Design the plate that carries a servo's gears; 20,000 a year. Heights are from the servo's underside, X from its middle.

- Edge: 37.6 × 18 mm rebate, corners R1.6, ledge at 25.4; the cover has the same room above 27.5, less R2.1 bosses round the corner screws and pads in to Y ±8.05 at the other two, and holds the tops of both pins. Below the ledge the case is open to Y ±8.4, from X −18.4 to the motor's wall (R9.9), less bosses of R2.4 round the corner screws and R1.7 round the other two.
- X 10.2: motor below, face at 25.4, nose 5 × 1 mm, M1.6 screws at Y ±5.5, pinion 3.5 mm across up to 28.7.
- X 1.6: 5 mm bush with a 2 mm pin; a 14.8 mm wheel drops over it to 27.4.
- X 10.7: 1.5 mm pin, held from 29.9, inside a gear cup of 7.8 mm bore, roof at 33.05.
- X −9.2: bearing 11 × 3 mm, top at 26, 250 N sideways; potentiometer below, face at 21.8, nose 4 × 0.9 mm, 1.7 mm screws 7 mm either side.
- The output's lug (2.4 mm wide, radius 7.7, heights 26.2 to 30.7) points to −X and must stop at ±95° under 3.48 N·m.
- M2 screws pass on 35 × 15 mm, and M1.6 at X −3.7, Y ±8.1.

Every shaft position meets in this plate, so one PA6-GF30 moulding holds them all. The plate is 1.6 mm thick. Six lands on its edge are 0.03 mm tight on each side in both the case and the cover, which lines up the pins' two ends.

The second pin stands almost over the motor shaft. A hood therefore bridges the pinion and grips the pin from 29.9 to 32.8. It is cut away on the side of the 14.8 mm wheel, which can drop past it and mesh. A core through the motor's pilot forms the room under the hood, so the mould needs no slide.

The bearing is pressed into a seat that touches only its outer ring. Around it lies a well for the lug, ended by two solid stops. At 3.48 N·m the lug presses with 532 N on 8.5 mm², or 62 MPa.

CAD program (build123d, mm):

```python
"""Gear deck. The plate under the gears"""

from collections import namedtuple
from build123d import *

WIDTH = 20
UPPER_SEAM = 27.5
Gear = namedtuple("Gear", "module teeth shift topping thinner", defaults=(0, 0.02))
WHEEL_1 = Gear(0.3, 49, -0.82, 0, 0.06)


def tip_d(gear):
    return gear.module * (gear.teeth + 2 + 2 * (gear.shift - gear.topping))


OUTPUT_X = -9.2
OUTPUT_CENTRES, SECOND_CENTRES, MOTOR_CENTRES = 10.8, 9.1, 8.6  # from the centre pin; the wheels' shifts suit them
CENTRE_X = OUTPUT_X + OUTPUT_CENTRES
SECOND_X, MOTOR_X = CENTRE_X + SECOND_CENTRES, CENTRE_X + MOTOR_CENTRES
STOP_ANGLE = 95
ROOM_L, ROOM_W, ROOM_R = 37.6, 18, 1.6  # the gear room, and the rebates in both ends of the middle case
SLIP, PILOT_PLAY = 0.05, 0.1  # play on each side: of a small round pilot; of a moulded cover, and of the deck between its lands
LEAD_IN, ROOT_R = 0.3, 0.3  # chamfers; inside corners
CASE_SCREWS = (35, 15)
CASE_HOLE_D = 2.2
CASE_BOSS_R = 2.1
COVER_SCREW_X = -3.7
COVER_SCREW_Y = 8.1
COVER_HOLE_D = 1.8
COVER_BOSS_R = 1.7
SEAT_WALL = 1.2
BAY_WALL = 1.6
BAY_R = 0.6
LIP_T = 0.8
DECK_Z, DECK_TOP, RIM_H, RIM_GAP = 25.4, 27, 1, 18
LAND_X, LAND_W, LAND_PRESS, DECK_PIP = 12, 3.5, 0.03, (0.9, 0.6)  # the lands' press is on each side
HOOD_R, HOOD_ROOF, HOOD_BOSS_R, HOOD_TOP, PINION_ROOM_D, WHEEL_ROOM = 3.6, (29, 30.1), 2.1, 32.8, 4.2, 0.2
STOP_TOP, STOP_END_X, WELL_Z, WELL_FLOOR_T, WELL_WALL = 30.2, -1.7, 26, 1.2, 0.7
SECOND_PIN = (1.5, 10)
SECOND_PIN_Z = 29.9
CENTRE_BUSH = (5, 2.5)
SEAT_PRESS = 0.04
PIN_PRESS = 0.015
CRUSH = 0.04  # how far a moulded pip is squeezed
EDGE = 0.15  # lead-in of the small holes; gap from the well's floor to the case's wall
LOWER_BEARING = (5, 11, 3)
RING_LAND, RING_RELIEF = 0.8, 0.15  # a seat's floor bears on the outer ring only
LUG_R = 7.7
LUG_T = 2.4
MOTOR_NOSE = (5, 1)
MOTOR_SCREW_Y = 5.5
NOSE_PLAY = 0.03
POT_Z = 21.8
POT_EAR = (3.6, 1)
POT_SCREW_X = 7
POT_PILOT = (1.4, 3.5)
POT_NOSE = (4, 0.9)
LOWER_BEARING_Z = WELL_Z - LOWER_BEARING[2]
TRAY_L, TRAY_W = ROOM_L - 2 * (PILOT_PLAY + LIP_T), ROOM_W - 2 * (PILOT_PLAY + LIP_T)
COVER_SCREWS = [(COVER_SCREW_X, side * COVER_SCREW_Y) for side in (-1, 1)]
MOTOR_SCREWS = [(MOTOR_X, side * MOTOR_SCREW_Y) for side in (-1, 1)]
POT_SCREWS = [(OUTPUT_X + side * POT_SCREW_X, 0) for side in (-1, 1)]
UP, DOWN = (Align.CENTER, Align.CENTER, Align.MIN), (Align.CENTER, Align.CENTER, Align.MAX)


def level(z):
    return Plane.XY.offset(z)


def corner_blocks(radius):
    """Four blocks that reach from outside the corners to this far round the case screws."""
    side = 10
    with BuildSketch() as blocks:
        with GridLocations(*(pitch + side - 2 * radius for pitch in CASE_SCREWS), 2, 2):
            RectangleRounded(side, side, radius)
    return blocks.sketch


def wall_bosses(radius):
    """Two round-ended blocks that reach from outside the long walls to this far round the cover screws."""
    with BuildSketch() as bosses:
        for x, y in COVER_SCREWS:
            SlotCenterPoint((x, y * 1.5), (x, y), 2 * radius)
    return bosses.sketch


def sharp_corners(sketch):
    """The vertices of a sketch at which its outline turns."""
    def turns(vertex):
        ends = [edge.tangent_at(t) for edge in sketch.edges() for t in (0, 1) if (edge.position_at(t) - Vector(vertex)).length < 1e-4]
        return abs(ends[0].dot(ends[-1])) < 0.999
    return [vertex for vertex in sketch.vertices() if turns(vertex)]


def turned(*corners):
    """Half the section of a round piece, from (diameter, z) corners."""
    with BuildSketch(Plane.XZ) as section:
        with BuildLine():
            Polyline(*[(d / 2, z) for d, z in corners], close=True)
        make_face()
    return section.sketch


def pocket(d, depth, lead_in=LEAD_IN):
    """A round seat with a chamfered mouth at z = 0, to be taken out of a piece."""
    with BuildPart() as seat:
        revolve(turned((0, 0), (d + 2 * lead_in, 0), (d, -lead_in), (d, -depth), (0, -depth)), Axis.Z)
    return seat.part


def bearing_seat(size, lead_in=LEAD_IN):
    """The same for a ball bearing, which is pressed in by its outer ring until that meets the floor."""
    _, outside, width = size
    with BuildPart() as seat:
        add(pocket(outside - SEAT_PRESS, width, lead_in))
        Cylinder(outside / 2 - RING_LAND, width + RING_RELIEF, align=DOWN)
    return seat.part


def land(reach):
    """An upright pad on the deck's edge, at this reach along +Y, with a lead-in at each end."""
    top = UPPER_SEAM + RIM_H
    inner, outer = reach - PILOT_PLAY - LEAD_IN, reach + LAND_PRESS
    with BuildPart() as pad:
        with BuildSketch(Plane.YZ):
            Polygon((inner, DECK_Z), (outer, DECK_Z + 2 * LEAD_IN), (outer, top - LEAD_IN), (inner, top), align=None)
        extrude(amount=LAND_W / 2, both=True)
    return pad.part


def lug_sweep():
    """All that lies on the free side of the two stop faces, about the output's axis."""
    with BuildSketch() as sweep:
        for side in (-1, 1):
            with Locations(Rot(Z=side * (180 - STOP_ANGLE))):
                with Locations((WIDTH / 2, side * (WIDTH - LUG_T) / 2)):
                    Rectangle(WIDTH, WIDTH)
        Rectangle(WIDTH, WIDTH, align=(Align.MAX, Align.CENTER))
    return sweep.sketch.moved(Pos(X=OUTPUT_X))


def pinion_room():
    """The room under the hood's roof, which the mould forms through the motor's pilot."""
    with BuildPart() as core:
        with Locations((MOTOR_X, 0, DECK_Z)):
            Cone(PINION_ROOM_D / 2 + SLIP, PINION_ROOM_D / 2 - SLIP, HOOD_ROOF[0] - DECK_Z, align=UP)
    return core.part


wheel_r, seat_r, well_r = tip_d(WHEEL_1) / 2 + WHEEL_ROOM, LOWER_BEARING[1] / 2, LUG_R + WHEEL_ROOM
with BuildPart() as deck:
    with BuildSketch(level(DECK_Z)):
        RectangleRounded(ROOM_L - 2 * PILOT_PLAY, ROOM_W - 2 * PILOT_PLAY, ROOM_R - PILOT_PLAY)
        add(corner_blocks(CASE_HOLE_D / 2 + 0.1), mode=Mode.SUBTRACT)
    extrude(amount=DECK_TOP - DECK_Z)
    chamfer(deck.edges().group_by(Axis.Z)[0], LEAD_IN)

    # Rims that pilot the top cover
    with BuildSketch(level(DECK_TOP)):
        Rectangle(ROOM_L - 2 * PILOT_PLAY, ROOM_W - 2 * PILOT_PLAY)
        Rectangle(TRAY_L, TRAY_W, mode=Mode.SUBTRACT)
        Rectangle(RIM_GAP, WIDTH, mode=Mode.SUBTRACT)
        add(corner_blocks(CASE_BOSS_R + 2 * ROOT_R), mode=Mode.SUBTRACT)
    extrude(amount=UPPER_SEAM + RIM_H - DECK_TOP)
    tops = deck.edges().group_by(Axis.Z)[-1]
    chamfer([e for e in tops if abs(e.center().X) > ROOM_L / 2 - 0.2 or abs(e.center().Y) > ROOM_W / 2 - 0.2], LEAD_IN)

    # Six lands cross the seam, tight in the middle case and in the top cover, and dowel all three together
    with Locations(*[Pos(X=x) * Rot(Z=turn) for x in (-LAND_X, LAND_X) for turn in (0, 180)]):
        add(land(ROOM_W / 2))
    with Locations(Rot(Z=90), Rot(Z=-90)):
        add(land(ROOM_L / 2))

    # The cover's screw bosses crush two pips at each corner, which clamps the deck on its ledge
    offset = CASE_BOSS_R - DECK_PIP[0] / 2 + SLIP
    for length, width in ((CASE_SCREWS[0] - 2 * offset, CASE_SCREWS[1] + 1), (CASE_SCREWS[0] + 1, CASE_SCREWS[1] - 2 * offset)):
        with Locations((0, 0, DECK_TOP)):
            with GridLocations(length, width, 2, 2):
                Cone(DECK_PIP[0] / 2 - SLIP, DECK_PIP[1] / 2, UPPER_SEAM + CRUSH - DECK_TOP, align=UP)

    # The hood bridges the motor pinion and carries the second pin; gear 1 drops past it
    with BuildPart(mode=Mode.ADD):
        with Locations((SECOND_X, 0, DECK_TOP)):
            Cone(HOOD_R, HOOD_R - SLIP, HOOD_ROOF[1] - DECK_TOP, align=UP)
            Cone(HOOD_BOSS_R + SLIP, HOOD_BOSS_R, HOOD_TOP - DECK_TOP, align=UP)
        with Locations((CENTRE_X, 0, DECK_TOP)):
            Cone(wheel_r, wheel_r + SLIP, HOOD_TOP - DECK_TOP, align=UP, mode=Mode.SUBTRACT)
    with Locations((SECOND_X, 0, HOOD_TOP)):
        add(pocket(SECOND_PIN[0] - PIN_PRESS, HOOD_TOP - SECOND_PIN_Z, EDGE), mode=Mode.SUBTRACT)

    # The motor's pilot, whole all round, the room of its pinion, and its screws
    with Locations(Plane((MOTOR_X, 0, DECK_Z), z_dir=(0, 0, -1))):
        add(pocket(MOTOR_NOSE[0] + 2 * NOSE_PLAY, MOTOR_NOSE[1] + 0.1), mode=Mode.SUBTRACT)
    add(pinion_room(), mode=Mode.SUBTRACT)
    with Locations(*[(x, y, DECK_TOP) for x, y in MOTOR_SCREWS]):
        Hole(COVER_HOLE_D / 2, DECK_TOP - DECK_Z)

    # The housing of the lower bearing, with the bosses of the potentiometer's screws, and the floor of the lug's well
    with BuildSketch(level(POT_Z)) as housing:
        with Locations((OUTPUT_X, 0)):
            Circle(seat_r + SEAT_WALL)
            SlotCenterToCenter(2 * POT_SCREW_X, POT_EAR[0])
        fillet(sharp_corners(housing.sketch_local), BAY_R)
    extrude(amount=DECK_Z - POT_Z)
    with BuildSketch(level(DECK_Z)):
        with Locations((OUTPUT_X, 0)):
            Circle(well_r + WELL_WALL)
        with Locations((COVER_SCREW_X - COVER_BOSS_R - BAY_R, 0)):
            Rectangle(WIDTH, WIDTH - 2 * (BAY_WALL + EDGE), align=(Align.MAX, Align.CENTER), mode=Mode.INTERSECT)
    extrude(amount=WELL_Z - WELL_FLOOR_T - DECK_Z)

    # Two solid stops fill the corners between the output and gear 1; their faces run on down to the floor of the well
    with BuildSketch(level(DECK_TOP)):
        with Locations((OUTPUT_X, 0)):
            Rectangle(STOP_END_X - OUTPUT_X, 2 * well_r, align=(Align.MIN, Align.CENTER))
            Circle(seat_r + PILOT_PLAY, mode=Mode.SUBTRACT)
        add(lug_sweep(), mode=Mode.SUBTRACT)
        with Locations((CENTRE_X, 0)):
            Circle(wheel_r, mode=Mode.SUBTRACT)
    extrude(amount=STOP_TOP - DECK_TOP)
    with BuildSketch(level(WELL_Z)):
        add(lug_sweep())
        with Locations((OUTPUT_X, 0)):
            Circle(well_r, mode=Mode.INTERSECT)
            Circle(seat_r + PILOT_PLAY)
    extrude(amount=DECK_TOP - WELL_Z, mode=Mode.SUBTRACT)
    extrude(wall_bosses(COVER_HOLE_D / 2).moved(Pos(Z=DECK_Z)), STOP_TOP - DECK_Z, mode=Mode.SUBTRACT)

    # Seats of the lower bearing and the bush, and the potentiometer's pilot and screws
    with Locations((OUTPUT_X, 0, WELL_Z)):
        add(bearing_seat(LOWER_BEARING, PILOT_PLAY + SEAT_PRESS / 2), mode=Mode.SUBTRACT)
    with Locations((CENTRE_X, 0, DECK_TOP)):
        add(pocket(CENTRE_BUSH[0] - SEAT_PRESS, DECK_TOP - DECK_Z, EDGE), mode=Mode.SUBTRACT)
    with Locations(Plane((OUTPUT_X, 0, POT_Z), z_dir=(0, 0, -1))):
        add(pocket(POT_NOSE[0] + 2 * SLIP, LOWER_BEARING_Z - POT_Z), mode=Mode.SUBTRACT)
    with Locations(*[Plane((x, y, POT_Z), z_dir=(0, 0, -1)) for x, y in POT_SCREWS]):
        add(pocket(*POT_PILOT, EDGE), mode=Mode.SUBTRACT)

result = deck.part
```
